A removable cover of 2 mm sheet, 446 mm wide, 2013 mm long and 14 kg in mass, closes the left end of a punch press frame; this part carries one of its long edges. It joins the inner face of a mild-steel side plate, 225 mm from the frame's middle, and lies straight behind the cover, which leans 6.6 degrees from upright; the cover's M6 x 12 screws sit 70 and 1943 mm from its lower end and 20 mm in from the side plate. Each press needs two, so 200 a year, and the cover comes off whenever the turret drive behind it is serviced, and may be leant on.

Two screws 1873 mm apart can't keep the edge of a 2 mm sheet from being pushed in between them. The support therefore runs along nearly the whole edge, as a bar 1923 mm long, instead of two short lugs.

Flat bar of 40 x 20 mm in S235 has the section already. It is sawn to length, drilled and tapped, then welded to the side plate and painted with the frame. The cover laps it by 38 mm.

The two M6 holes lie on the bar's middle line, 25 mm from its ends. They are 13 mm deep. A 12 mm screw passes the 2 mm sheet and reaches 10 mm into the bar, enough thread for a cover that is taken off often. The load is small: 14 kg on four screws is about 35 N each.

The model, in build123d:

```python
"""Left cover strip.

The origin is the middle of the face on which the cover lies. x runs up along the bar, y across it, and z out toward the cover,
whose lower end is at x = -1006.5.
"""

import math
from typing import NamedTuple
from build123d import *

CUT = Mode.SUBTRACT
HERE = Location()
FACING = {"+Z": HERE, "-Z": Rot(180, 0, 0), "+X": Rot(0, 90, 0), "-X": Rot(0, -90, 0), "+Y": Rot(-90, 0, 0), "-Y": Rot(90, 0, 0)}


class Screws(NamedTuple):
    """A pattern of like screws. Each seat lies under a head, its z pointing out of the work."""
    kind: str
    d: int
    length: int
    seats: list


def screws(d, length, facing, points, kind="Cap screw"):
    return Screws(kind, d, length, [Pos(*p) * FACING[facing] for p in points])


def grid(xs, ys, zs):
    return [(x, y, z) for x in xs for y in ys for z in zs]


def pair(pitch, middle=0):
    return middle - pitch / 2, middle + pitch / 2


PITCH = {4: 0.7, 5: 0.8, 6: 1, 8: 1.25, 10: 1.5, 12: 1.75, 16: 2, 20: 2.5, 36: 4}
SHEET = 2
END_COVERS = {"upper": ((2912, 2000), (3045, 1452)), "lower": ((3040, 1448), (3225, 510)), "left": ((-2195, 60), (-1965, 2060))}
STRIP_W, STRIP_T, STRIP_IN = 40, 20, 45  # strips behind the end covers
COVER_L = {which: round(math.dist(*line)) for which, line in END_COVERS.items()}
COVER_SCREWS = {which: screws(6, 12, "+Z", grid(pair(length - 140), [0], [SHEET]), "Button screw") for which, length in COVER_L.items()}


def sketch_plane(axis, at):
    return {"X": Plane.YZ.offset(at), "Y": Plane.XZ.offset(-at), "Z": Plane.XY.offset(at)}[axis]


def push(face, axis, start, end, mode=Mode.ADD, at=HERE):
    extrude((sketch_plane(axis, start) * face).moved(at), end - start, getattr(Axis, axis).located(at).direction, mode=mode)


def corner(a, b, c):
    """Unit ways into and out of the corner b, and the angle by which the path turns left there."""
    u, v = (Vector(b[:2]) - Vector(a[:2])).normalized(), (Vector(c[:2]) - Vector(b[:2])).normalized()
    return u, v, math.atan2(u.cross(v).Z, u.dot(v))


def outline(points):
    """The face within points (u, v) or (u, v, corner radius)."""
    runs = []
    for a, b, c in zip(points[-1:] + points[:-1], points, points[1:] + points[:1]):
        p, radius = Vector(b[:2]), b[2] if len(b) > 2 else 0
        u, v, turn = corner(a, b, c)
        leg = radius * math.tan(abs(turn) / 2)
        runs.append([p - u * leg, p + (v - u).normalized() * (radius / math.cos(turn / 2) - radius), p + v * leg] if radius else [p])
    arcs = [Edge.make_three_point_arc(*run) for run in runs if len(run) == 3]
    lines = [Edge.make_line(a[-1], b[0]) for a, b in zip(runs, runs[1:] + runs[:1]) if (a[-1] - b[0]).length > 1e-6]
    return Face(Wire(arcs + lines))


def rect(u0, u1, v0, v1, radius=0):
    return [(u0, v0, radius), (u1, v0, radius), (u1, v1, radius), (u0, v1, radius)]


def prism(axis, points, start, end, mode=Mode.ADD, at=HERE):
    """Extrudes an outline along an axis. Its points are (y, z) for X, (x, z) for Y and (x, y) for Z."""
    push(outline(points), axis, start, end, mode, at)


def block(xs, ys, zs, mode=Mode.ADD, at=HERE):
    prism("Z", rect(*xs, *ys), *zs, mode, at)


def bores(places, d, start, end, mode=CUT):
    """Holes along the z of each place."""
    add([Solid.make_cylinder(d / 2, end - start, Plane.XY.offset(start)).moved(at) for at in places], mode=mode)


def seats(pattern, places):
    return [at * seat for at in places or [HERE] for seat in pattern.seats]


def tap(pattern, *places):
    """Tapped holes for a screw pattern at each place, three pitches deeper than the screws reach."""
    bores(seats(pattern, places), pattern.d, -pattern.length - 3 * PITCH[pattern.d], 0)


which = "left"

with BuildPart() as part:
    block(pair(COVER_L[which] - 2 * STRIP_IN), pair(STRIP_W), (-STRIP_T, 0))
    tap(COVER_SCREWS[which])

result = part.part
```
